- The near one of three parallel tines that make up the wide jaw of a demolition grapple.
- Datum: the jaw's pivot axis; x runs away from the mouth's middle, z up, with the jaw standing open.
- A 39.9 pivot pin passes through. The tine is joined to the jaw while it sits on a dummy pin of that size.
- Three cross tubes join it to the next tine, whose face is 115 away. They are 120 long:
  - 55 outside diameter at (124, −80)
  - 44 at (240, −151)
  - 36 at (333, −238)
- The tip's end radius is centred at (418, −411).
- Load: 16 kN at the tip, square to the line from the pivot, when this tine alone is caught.
- It must grip timber, pipe and rubble without slipping, and resist scraping.
- 150 a year.

Scraping and a 16 kN tip load point to wear plate, here 450 HB and 20 thick. A flat outline can be laser cut, teeth included, with no tooling.

The plate tapers from a broad middle to a 5 mm tip radius. At the last gullet before the largest tube it is 109 deep and the load's lever is 371, so it sees 16,000 × 371 / (20 × 109² / 6) = 150 MPa.

Three teeth with 3 mm tips line the gripping edge. Their gullets have a 10 mm radius, to spare the plate sharp notches where it bends.

The tubes are 5 longer than the gap, so each end stands in a round pocket 2.5 deep. The pockets are 0.4 wider than the tubes and hold them in place for welding.

The pivot hole is 40.3, which lets the dummy pin slide out again after the weld has pulled a little.

The model, in CadQuery:

```python
"""Outer tine. The pivot axis lies at WIDE_PIVOT, not at the origin; x runs toward the mouth's middle, y up, and z = 0 is the face toward the next tine."""

from math import asin, atan2, cos, degrees, dist, radians, sin
import cadquery as cq


def polar(centre, radius, angle):
    return (centre[0] + radius * cos(radians(angle)), centre[1] + radius * sin(radians(angle)))


def heading(a, b):
    return degrees(atan2(b[1] - a[1], b[0] - a[0]))


WIDE_PIVOT = (-107, 416)
BORE = 40
WIDE_T = 20
TOOTH_R, GULLET_R = 3, -10
WIDE_ARCS = [(*WIDE_PIVOT, 32), (-195, 21, 335), (-525, 5, 5),
             (-467, 69, GULLET_R), (-461, 84, TOOTH_R), (-445, 99, GULLET_R), (-324, 26, -150),
             (-398, 147, GULLET_R), (-382, 165, TOOTH_R), (-360, 184, GULLET_R),
             (-286, 219, GULLET_R), (-272, 233, TOOTH_R), (-255, 235, GULLET_R), (-180, 346, 60)]
POCKET = 2.5  # the cross tubes stand in pockets in the tines
TINE_HOLE = BORE + 0.3  # an outer tine is welded on a dummy pin, and has this play for it
LARGE_TUBE, MIDDLE_TUBE, SMALL_TUBE = (55, 35), (44, 26), (36, 20)  # outside, bore
LARGE_TUBE_AT, MIDDLE_TUBE_AT, SMALL_TUBE_AT = (-231, 336), (-347, 265), (-440, 178)
WELD_PLAY = 0.4
WIDE_POCKETS = [(LARGE_TUBE_AT, LARGE_TUBE[0] + WELD_PLAY), (MIDDLE_TUBE_AT, MIDDLE_TUBE[0] + WELD_PLAY), (SMALL_TUBE_AT, SMALL_TUBE[0] + WELD_PLAY)]


def contour(arcs):
    """A closed outline of the arcs and the tangents between them."""
    pairs = list(zip(arcs, arcs[1:] + arcs[:1]))
    ways = [heading(a, b) - degrees(asin((b[2] - a[2]) / dist(a[:2], b[:2]))) for a, b in pairs]
    outline = cq.Workplane("XY").moveTo(*polar(arcs[0], arcs[0][2], ways[-1] - 90))
    for (a, b), before, way in zip(pairs, ways[-1:] + ways, ways):
        turn = (way - before) % 360 if a[2] > 0 else -((before - way) % 360)
        outline = (
            outline
            .threePointArc(polar(a, a[2], before + turn / 2 - 90), polar(a, a[2], way - 90))
            .lineTo(*polar(b, b[2], way - 90))
        )
    return outline.close()


def pocket(at, d, depth=POCKET, lead=0.5):
    """A round pocket with a lead-in, sunk upward from z = 0."""
    return (
        cq.Workplane("XZ", origin=(*at, 0))
        .polyline([(0, 0), (d / 2 + lead, 0), (d / 2, lead), (d / 2, depth), (0, depth)])
        .close()
        .revolve(360, (0, 0, 0), (0, 1, 0))
    )


result = (
    contour(WIDE_ARCS)
    .extrude(WIDE_T)
    .faces(">Z")
    .workplane(origin=(*WIDE_PIVOT, 0))
    .hole(TINE_HOLE)
)
for at, d in WIDE_POCKETS:
    result = result.cut(pocket(at, d))
```
